At a boom's tip a pair of rockers swings through about 100° on a 25 mm pin that turns with them, and this part is the pin's housing. It is held in two 12 mm plates whose inner faces are 80 mm apart. The rockers run outside these, with their own inner faces 120 mm apart, all centred on the boom. The pin's load reaches 48 kN across its axis, split between the two ends. Movement is slow, outdoors, and the joint shouldn't depend on regular greasing. Forty housings are needed a year.

Slow swinging under high load suits plain bushes. I choose PTFE-lined bronze bushes, 25 x 28 x 25 mm, one in each end. Each takes 24 kN on 25 x 25 mm, or 38 MPa.

The housing is a thick-walled S355 tube, 40 mm outside and 119 mm long, which leaves 0.5 mm to each rocker. With bushes 25 mm long, their middles lie 47 mm from the centre and the plates' middles 46 mm, so the load passes almost straight from bush to plate and hardly bends the tube.

Each 28 mm seat leaves a 6 mm wall. Between the seats the bore is 26 mm, clear of the pin, and its shoulders stop the bushes. A 0.5 mm chamfer leads them in.

The tube is turned, welded into the plates, and only then are the seats bored to size, since welding would pull finished seats out of round and out of line.

The model, in CadQuery:

```python
"""Rocker tube."""

import cadquery as cq

PLATE_T = 12
INNER = (100, 80)
CAP_T = 6
FORK_W = INNER[1] + 2 * PLATE_T
ROCKER_Z = FORK_W / 2 + CAP_T + 2  # from the middle to a rocker's inner face, which passes 2 mm clear of the 6 mm caps on another pin in the plates


def turned(*profile):
    """Revolves the profile (radius, z) about z."""
    return cq.Workplane("XZ").polyline(profile).close().revolve(360, (0, 0, 0), (0, 1, 0))


def bush_housing(d, length, bush, bore):
    """A tube with a seat for a bush (bore, outside, length) in each end."""
    half = [(bore / 2, length / 2 - bush[2]), (bush[1] / 2, length / 2 - bush[2]), (bush[1] / 2, length / 2 - 0.5),
            (bush[1] / 2 + 0.5, length / 2), (d / 2, length / 2)]
    return turned(*half, *[(r, -z) for r, z in reversed(half)])


result = bush_housing(40, 2 * ROCKER_Z - 1, (25, 28, 25), 26)
```
